This silver panel dresses the left flank of a robotic lawn mower ahead of the drive wheel and takes the scuffs from shrubs and walls there. It lies in a pocket of the body shell whose flat floor is 128 mm from the mower's middle and leans in by 1 degree toward the top; measured ahead of the rear axle and up from the ground, the pocket runs at 62 mm height from 234 to 121 mm, widens to 287 and 80 mm at 165 mm height, is open above, and has 3.5 mm holes in its floor at (212, 120), (132, 120) and (168, 90). The panel may rise to 195 mm and stand out 38 mm from the floor, level with the wheels; it lives in sun and rain, no fastener may show, and 50,000 are needed a year.

A visible part in the sun calls for ASA, painted silver. Injection moulding gives the outline and the relief in one shot.

The panel is a hollow tray about 200 x 126 mm and 27 deep, with walls of about 2.5 mm, so it stays 11 mm inside the wheels. A gap of about 1.2 mm to the pocket hides scatter in both mouldings.

A bevelled frame stands 2.5 mm above the field inside it, so a flat wall rubs on the frame first and spares the field's paint. A solid frame would measure 27 - 22 = 5 mm from its top to the hollow behind it; at twice the wall it would cool slowly and leave sink marks under the silver paint. So a tapered groove 2.5 mm deep follows the frame from behind: 2.5 mm is left under its top, and about 2 to 3.2 mm on its slopes. The groove is narrower beside the scoop, whose edge it would otherwise thin. A scoop, sunk 9.5 mm below the field, runs along the top.

Three bosses, 6.2 mm thick with 2.3 mm pilots, reach from the back of the field to the pocket's floor. Screws come through the floor from inside the shell, so none shows, and with the shell off the panel can be changed alone.

CAD program (FreeCAD, mm):

```python
"""Left panel, lying on its back.

x runs from the rear axle toward the tail, so places ahead of the axle are negative; y is the height
over the ground, and z stands out from the pocket's floor.
"""

import math

import FreeCAD as App
import Part
from FreeCAD import Vector

TRIM = 2.5  # small mouldings
BORE_DRAFT = 0.6  # in bores and on ribs
FAR = 450  # reach of a cut that runs right through
ST29 = (6.2, 2.3, 3.3)
PANEL = [(-294, 179, 20), (-234, 63, 26), (-121, 63, 24), (-72, 189.5, 20), (-185, 187, 800)]
PANEL_FACE = [(-270, 169, 9), (-215, 72, 17), (-128, 72, 16), (-86, 176, 12), (-185, 174.5, 800)]
SCOOP = [(-264, 165.5, 5), (-249, 137, 2), (-105, 137, 2), (-91, 172, 8), (-185, 170.5, 800)]
SCOOP_FLOOR = [(-234, 152, 3), (-229, 143, 2), (-123, 143, 2), (-118, 155, 3), (-185, 154.5, 800)]
PANEL_H = 27
PANEL_SUNK = 24.5
SCOOP_H = 15
PANEL_SCREWS = [(-212, 120), (-132, 120), (-168, 90)]


def tan(degrees):
    return math.tan(math.radians(degrees))


def outline(corners, z=0, inset=0):
    """A closed wire through corners (x, y, radius) at height z, set in by inset."""
    points, bends = [Vector(c[0], c[1], z) for c in corners], []
    for k, point in enumerate(points):
        u = (point - points[k - 1]).normalize()
        v = (points[(k + 1) % len(points)] - point).normalize()
        turn = u.getAngle(v)
        corner = point + Vector(0, 0, 1).cross(u + v) * (inset / (1 + u.dot(v)))
        r = max(corners[k][2] - inset, 0.4)
        reach = r * math.tan(turn / 2)
        middle = corner + (v - u).normalize() * (r / math.cos(turn / 2) - r)
        bends.append((corner - u * reach, middle, corner + v * reach))
    edges = []
    for (start, middle, end), following in zip(bends, bends[1:] + bends[:1]):
        edges.append(Part.Arc(start, middle, end).toShape())
        edges.append(Part.LineSegment(end, following[0]).toShape())
    return Part.Wire(edges)


def stack(*levels):
    """A ruled loft through levels (corners, z, inset)."""
    return Part.makeLoft([outline(*level) for level in levels], True, True)


def slab(z0, z1):
    """A block between two heights that reaches past the part on all sides."""
    return Part.makeBox(2 * FAR, 2 * FAR, z1 - z0, Vector(-FAR, -FAR, z0))


def peg(d, z0, z1, at, draft):
    """A round extrusion that has its diameter at z0 and narrows toward z1; a negative draft widens it."""
    height = z1 - z0
    return Part.makeCone(d / 2, d / 2 - height * tan(draft), height, Vector(at[0], at[1], z0))


def screw_bosses(body, places, tip, root, size, floor=0.8):
    """Feature: cored bosses for thread-forming screws. tip and root are heights."""
    bosses = [peg(size[0], tip, root, at, -BORE_DRAFT) for at in places]
    cores = [peg(size[1], tip, root - floor, at, BORE_DRAFT) for at in places]
    return body.fuse(bosses).removeSplitter().cut(cores)


def middle_of(edge):
    return edge.valueAt(edge.getParameterByLength(edge.Length / 2))


def creases(body):
    """The edges at which two faces of a solid meet in an outside corner of 25 degrees or more."""
    found = []
    for edge in body.Edges:
        faces = [f for f in body.Faces if any(e.isSame(edge) for e in f.Edges)]
        if len(faces) == 2:
            middle = middle_of(edge)
            first, second = (f.normalAt(*f.Surface.parameter(middle)) for f in faces)
            if math.degrees(first.getAngle(second)) >= 25:
                # beside an outside corner this point is in the open, beside an inside corner in the solid
                beside = middle + (first - second) * 0.01
                if not body.isInside(beside, 1e-6, True):
                    found.append(edge)
    return found


def rounded(body, radius, low=-FAR):
    """A solid with a radius on its outside corners above a height."""
    solid = body.Solids[0]
    return solid.makeFillet(radius, [e for e in creases(solid) if middle_of(e).z > low - 0.01])


def panel_body(inset=0):
    """The left panel, lying on its back: a bevelled frame round a sunk field, with a scoop along the top."""
    body = stack(
        (PANEL, -inset, inset),
        (PANEL, 13 - inset / 2, 0.5 + inset),
        (PANEL_FACE, PANEL_H - 1.5 - 0.9 * inset, -3 + 0.7 * inset),
        (PANEL_FACE, PANEL_H - inset, -0.5 + inset / 4),
    )
    if inset:
        body = body.cut(slab(PANEL_SUNK - inset, PANEL_H + 5))
    else:
        body = body.cut(stack((PANEL_FACE, PANEL_SUNK, 4.5), (PANEL_FACE, PANEL_H + 0.5, 0.5)))
    scoop = stack(
        (SCOOP_FLOOR, SCOOP_H - inset, -inset / 2),
        (SCOOP, PANEL_SUNK + 0.6 - inset, -inset / 2),
        (SCOOP, PANEL_H + 1, -1 - inset / 2),
    )
    return body.cut(scoop)


def frame_groove():
    """Cores the frame from behind, clear of the scoop, so that it is no thicker on top than the walls."""
    back, tip = PANEL_SUNK - TRIM, PANEL_H - TRIM
    below = slab(0, back - 0.5)
    field = stack((PANEL_FACE, back - 1.5, 4.8), (PANEL_FACE, tip + 0.5, -0.15))
    scoop = stack((SCOOP, back - 2, -1.6), (SCOOP, tip + 1, -2))
    return stack((PANEL, 4.5, 5.4), (PANEL_FACE, tip, -0.4)).cut([below, field, scoop])


def make_left_panel():
    panel = panel_body()
    panel = panel.cut(rounded(panel_body(TRIM), TRIM / 2, 0))
    panel = panel.cut(frame_groove())
    return screw_bosses(panel, PANEL_SCREWS, 0, PANEL_SUNK - TRIM + 0.5, ST29)


result = make_left_panel()
Part.show(result)
```
